- Holds the power contacts on top of a servo motor and seals their way in. Datum: centre of its seat, x across the motor, y backwards.
- Seat: flat floor of a recess 25.4 x 16.8, 1.5 deep, with M2 threads at ±9.8, ±5.5. Two hold this part, on a diagonal; the plug's screws use the others.
- Openings to seal round: a window 9.8 x 7.4 with corner radius 2.1, centred at (-2.3, 0.6), and an earth pocket 6.2 wide with round ends, centred from x -2.3 to 7.5. Gasket 1.0 thick, 0.8 wide.
- A dry blind hole, 2.5 across and 1.6 deep, is free at (0, -6.2).
- Phase blades, 1.5 x 0.6, at x 0.7, -2.2 and -5.1, pushed in from below until their crank stops 1 mm under the seat. The earth blade at 3.6 is fixed to the frame. Once the phase blades are soldered, epoxy resin is poured round all four blades, up to this part's underside; it insulates them there and shuts their slots from below.
- Plug: fits a socket 15.2 x 7.4 outside, 5.5 high, one way round only.
- 102 V, 8.7 A peak; hot frame; water jets. 30,000 a year.

Live blades 2.9 mm apart on a hot motor need a stiff, flame-retardant insulator, so this is moulded in glass-filled PBT. Three ribs, 0.9 thick and 2.2 high, run from wall to wall between the blades. They stretch the surface path from 2.3 mm to about 6.7.

The plate is 1.8 thick and stands 0.3 mm out of its recess. A groove 0.8 deep follows both openings and squeezes the 1.0 mm gasket by a fifth. A boss under the plate reaches 1 mm into the window, and the phase blades stop on it. Their slots are 0.08 mm tight; the earth slot has 0.2 mm of play, since that blade's place is set by the frame.

A gate on the plate's underside could leave a stub that holds the seat open. It therefore sits on the tip of a 1 mm peg in the dry hole, with 0.6 mm to spare. A small rib in the socket keys the plug.

CAD program (CadQuery, mm):

```python
"""Power receptacle."""

import math
import cadquery as cq

DRAFT = 0.5
M2_CLEAR = 2.2
M2_SINK = 4.5
POWER_PLATE = (25.2, 16.6, 1.8)
POWER_SOCKET = (15.2, 7.4, 5.5)
POWER_SCREWS, POWER_PLUG_HOLES = [(-9.8, 5.5), (9.8, -5.5)], [(-9.8, -5.5), (9.8, 5.5)]
BLADE_W = 1.5
BLADE_T = 0.6
BLADE_PITCH = 2.9
EARTH_BLADE_X = 3.6
PHASE_X = {phase: EARTH_BLADE_X - k * BLADE_PITCH for k, phase in enumerate("UVW", 1)}
BARRIER_T, BARRIER_H, POWER_BOSS = 0.9, 2.2, (8.4, 3.6, 1)  # ribs between the blades give about 6.7 mm of creepage
POWER_PEG_XY = (0, -6.2)
POWER_PEG_D = 1.8
POWER_PEG_L = POWER_BOSS[2]
WINDOW = (9.8, 7.4)
WINDOW_XY = (-2.3, 0.6)
WINDOW_R = 2.1
EARTH_X = 7.5
EARTH_POCKET = 6.2
SEAL_OUT = 0.45
SEAL_GROOVE = (1.2, 0.8)
SOCKET_WALL = 1
STEM_PLAY = 0.2
PIN_GRIP = 0.08


def level(z, down=False):
    """A workplane parallel to the seat, at height z."""
    return cq.Workplane(cq.Plane((0, 0, z), (1, 0, 0), (0, 0, -1 if down else 1)))


def rounded_rect(width, depth, radius):
    return cq.Sketch().rect(width, depth).vertices().fillet(radius).reset()


def socket_outline(socket, inset=0.0):
    return rounded_rect(socket[0] - 2 * inset, socket[1] - 2 * inset, min(socket[:2]) / 7 + 0.6 - inset)


def socket_wall(z, socket):
    """The wall round the contacts, with a rib that keys the plug."""
    top = cq.Location(cq.Vector(0, 0, socket[2]))
    outside = level(z).placeSketch(socket_outline(socket), socket_outline(socket, 0.06).moved(top)).loft(ruled=True)
    inside = (
        level(z)
        .placeSketch(socket_outline(socket, SOCKET_WALL + 0.06), socket_outline(socket, SOCKET_WALL).moved(top))
        .loft(ruled=True)
    )
    rib = (
        level(z)
        .center(socket[0] / 6, socket[1] / 2 - SOCKET_WALL)
        .rect(1, 1.2)
        .extrude(socket[2] - 1, taper=DRAFT)
    )
    return outside.cut(inside).union(rib)


def seal_outline(grow):
    """The joint outline of the phase window and the earth pocket, as a block of the groove's depth."""
    left = WINDOW_XY[0] - WINDOW[0] / 2 + WINDOW_R  # centres of the window's corners
    right = WINDOW_XY[0] + WINDOW[0] / 2 - WINDOW_R
    low = WINDOW_XY[1] - WINDOW[1] / 2 + WINDOW_R
    high = WINDOW_XY[1] + WINDOW[1] / 2 - WINDOW_R
    radius = WINDOW_R + grow
    pocket = EARTH_POCKET / 2 + grow
    # the fillet between window and pocket touches the window's corner at this angle
    angle = math.asin((EARTH_POCKET / 2 + WINDOW_R - high) / (2 * WINDOW_R))
    return (
        level(0)
        .moveTo(left, low - radius)
        .lineTo(EARTH_X, -pocket)
        .tangentArcPoint((EARTH_X, pocket), relative=False)
        .lineTo(right + 2 * WINDOW_R * math.cos(angle), pocket)
        .tangentArcPoint((right + radius * math.cos(angle), high + radius * math.sin(angle)), relative=False)
        .tangentArcPoint((right, high + radius), relative=False)
        .lineTo(left, high + radius)
        .tangentArcPoint((left - radius, high), relative=False)
        .lineTo(left - radius, low)
        .tangentArcPoint((left, low - radius), relative=False)
        .close()
        .extrude(SEAL_GROOVE[1])
    )


def seal_track(width):
    """A band of that width round the power connector's window and earth screw."""
    return seal_outline(SEAL_OUT + width / 2).cut(seal_outline(SEAL_OUT - width / 2))


def make_power_receptacle():
    width, depth, thick = POWER_PLATE
    plate = level(0).placeSketch(rounded_rect(width, depth, 2.5)).extrude(thick, taper=1)
    # barriers from wall to wall
    barriers = (
        level(thick)
        .pushPoints([(x + BLADE_PITCH / 2, 0) for x in PHASE_X.values()])
        .rect(BARRIER_T, POWER_SOCKET[1] - SOCKET_WALL)
        .extrude(BARRIER_H, taper=DRAFT)
    )
    boss = (
        level(0, down=True)
        .center(PHASE_X["V"], 0)
        .placeSketch(rounded_rect(*POWER_BOSS[:2], 1))
        .extrude(POWER_BOSS[2], taper=2)
    )
    peg = cq.Solid.makeCone(
        POWER_PEG_D / 2 - 0.1, POWER_PEG_D / 2, POWER_PEG_L, cq.Vector(*POWER_PEG_XY, -POWER_PEG_L), cq.Vector(0, 0, 1)
    )
    receptacle = (
        plate.union(socket_wall(thick, POWER_SOCKET))
        .union(barriers)
        .union(boss)
        .union(cq.Workplane(obj=peg))
        .cut(seal_track(SEAL_GROOVE[0]))
    )
    receptacle = (
        receptacle.copyWorkplane(level(thick))
        .pushPoints(POWER_SCREWS)
        .cskHole(M2_CLEAR, M2_SINK, 90)
        .copyWorkplane(level(thick))
        .pushPoints(POWER_PLUG_HOLES)
        .hole(M2_CLEAR)
    )
    # the phase contacts are pressed in; the earth contact slips through
    phase_slots = (
        level(0)
        .pushPoints([(x, 0) for x in PHASE_X.values()])
        .rect(BLADE_T, BLADE_W - PIN_GRIP)
        .extrude(thick, both=True)
    )
    earth_slot = (
        level(0)
        .center(EARTH_BLADE_X, 0)
        .rect(BLADE_T + STEM_PLAY, BLADE_W + STEM_PLAY)
        .extrude(thick, both=True)
    )
    return receptacle.cut(phase_slots).cut(earth_slot)


result = make_power_receptacle()
```
